Where a fairing's upper and lower shells meet, an 8 mm gap runs along each side of the hull. This part closes it and guards the sheet edges, which are 2.5 mm thick.

The gap lies in one flat plane. With x from midships, forward positive, the hull's outer surface in that plane is this far from the centreline (x/distance, mm): -1380/66, -1080/221, -700/357, -300/469, 0/539, 450/595, 1000/512, 1250/428, 1450/353. A tail cap covers the gap behind x = -1462 and a bow ring ahead of x = 1420. Over the last 60 mm before the tail cap the lower shell's edge drops away from the plane, and the gap widens to 12 mm. Inside, the frame's bulkheads, 10 mm thick, end 12 mm from the hull's outer surface.

Water stands on both sides, so there is no pressure to seal. It sees salt, sun and ropes, and the upper shell comes off for service while the part stays on the lower one. Twelve a year, for both sides of six vehicles.

Since the gap lies in a plane, the strip can be cut to its curve from flat rubber sheet and needs no bending or moulding. EPDM stands sun and salt water. Laser cutting suits twelve a year, and turned over, the same piece fits the other side.

The sheet is 8 mm thick, which fills the gap except over the last 60 mm at the tail. There the strip alone would leave a wedge up to 4 mm high open above the lower shell's edge. The wedge is filled with elastic adhesive as the strip is bonded, against tape on the inside, and smoothed off level with the strip's outer edge, so that the shell's edge is guarded there too. Little sticks to bare EPDM, so the strip is primed first. Since the wedge is made at fitting, the piece stays flat and the same for both sides. Measured straight out from the centreline, the strip is 11 mm wide: 3 mm stand proud of the hull, so that ropes and the ship's side touch rubber before the painted edges, and 8 mm reach inward. The shells are only 2.5 mm thick, so this leaves 5.5 mm of rubber behind them. Square to its edges the strip is narrower where the hull tapers: about 9 mm near x = -1275, with 2.5 mm proud.

The bulkheads limit the inward reach. At 8 mm the strip clears the one at the hull's widest part by about 3.5 mm, and the first and last by about 2 mm, since the hull tapers across their thickness. At 10 mm it would clear those two by nothing.

Both long edges are smooth curves that follow the hull. The ends stop 2 mm ahead of the tail cap's edge and 3 mm behind the bow ring's. The strip is bonded to the lower shell's edge and the upper shell lifts off it.

The model, in build123d:

```python
"""Seam strip. Rubber, flat in the seam's plane, with its edge proud of the skin.

Drawn for the port side: x forward along the seam, y outboard, z square to the seam's plane and upward, from mid-thickness.
The plane is tilted, so points lie up to 7 mm aft of the brief's x; the bow end, at 1417 on the hull, reads 1413 here."""

from bisect import bisect
from math import cos, radians, sin
from types import SimpleNamespace as Sizes
from build123d import *

HULL = [(-1490, 25, 22, 799), (-1380, 72, 62, 801), (-1170, 194, 168, 802), (-1080, 226, 195, 800), (-700, 366, 315, 789),
        (-300, 481, 413, 777), (0, 553, 478, 767), (200, 586, 507, 762), (450, 609, 528, 756), (700, 591, 512, 749),
        (1000, 525, 455, 739), (1250, 440, 379, 731), (1450, 365, 307, 724)]
SEAM_Z, SEAM_FALL, SEAM_RISE, SEAM_T, SEAM_PROUD, SEAM_DEEP = 768, 0.029, 23, 8, 3, 8  # 10 deep, it would touch the first and last bulkheads
LOWER_REACH = 30  # degrees; at the tail the lower shells end at this angle, below the seam. The strip does not use it: adhesive fills the wedge
TAIL_SKIRT = -1462
BOW = Sizes(z=725, a=358, b=302, bolts=12, back=1420, floor=1432, face=1502, outer=30, rebate=23, bore=-38,
            outer_round=17, inner_round=27, liner=3, pillar=15)


def frame(origin, z_dir, x_dir=None):
    """A place whose z points along z_dir, and whose x lies as near x_dir as it can."""
    z = Vector(z_dir).normalized()
    if x_dir is None:
        return Location(Plane(origin, z_dir=z))
    return Location(Plane(origin, Vector(x_dir) - z * z.dot(Vector(x_dir)), z))


def spot(place, *xyz):
    return (place * Pos(*xyz)).position


def hull_row(x):
    """Half width, half height and centre height at x, on fair curves through the rows."""
    k = min(max(bisect([r[0] for r in HULL], x) - 1, 0), len(HULL) - 2)
    h = HULL[k + 1][0] - HULL[k][0]
    t, out = (x - HULL[k][0]) / h, []
    for i in (1, 2, 3):
        rate = [(b[i] - a[i]) / (b[0] - a[0]) for a, b in zip(HULL, HULL[1:])]
        slope = [rate[0], *(2 * p * q / (p + q) if p * q > 0 else 0 for p, q in zip(rate, rate[1:])), rate[-1]]
        out.append((1 - t) ** 2 * ((1 + 2 * t) * HULL[k][i] + t * h * slope[k]) + t * t * ((3 - 2 * t) * HULL[k + 1][i] + (t - 1) * h * slope[k + 1]))
    return out


def on_skin(x, angle, under=0):
    """The point of the section at x that lies `under` below the skin; the angle runs from port over the top."""
    def point(x, angle):
        a, b, z = hull_row(x)
        return Vector(x, a * cos(radians(angle)), z + b * sin(radians(angle)))
    normal = (point(x, angle + 0.1) - point(x, angle - 0.1)).cross(point(x + 20, angle) - point(x - 20, angle)).normalized()
    across = Vector(0, normal.Y, normal.Z)
    return point(x, angle) - across * (under / across.length ** 2)


STATIONS = [HULL[0][0] + (HULL[-1][0] - HULL[0][0]) * k / 49 for k in range(50)]


def seam_frame(side):
    """x along the hull, z square to the seam's plane and upward."""
    along, out = Vector(1, 0, -SEAM_FALL), Vector(0, side * cos(radians(SEAM_RISE)), sin(radians(SEAM_RISE)))
    return frame((0, 0, SEAM_Z), along.cross(out) * side, along)


def seam_point(x, lift=0, under=0):
    """Where the port skin lies `lift` above the seam's plane."""
    back, angle = seam_frame(1).inverse(), SEAM_RISE
    for _ in range(4):
        a, b = (spot(back, *on_skin(x, angle + k, under)).Z - lift for k in (0, 1))
        angle -= a / (b - a)
    return on_skin(x, min(angle, LOWER_REACH) if lift < 0 else angle, under)


line = [spot(seam_frame(1).inverse(), *seam_point(x)) for x in (TAIL_SKIRT + 2, *(x for x in STATIONS if TAIL_SKIRT + 20 < x < BOW.back - 20), BOW.back - 3)]
outer, inner = ([Vector(q.X, q.Y + off) for q in line] for off in (SEAM_PROUD, -SEAM_DEEP))
with BuildPart() as p:
    with BuildSketch(Plane.XY.offset(-SEAM_T / 2)):
        with BuildLine():
            Spline(outer)
            Line(outer[-1], inner[-1])
            Spline(inner)
            Line(inner[0], outer[0])
        make_face()
    extrude(amount=SEAM_T)

result = p.part
```
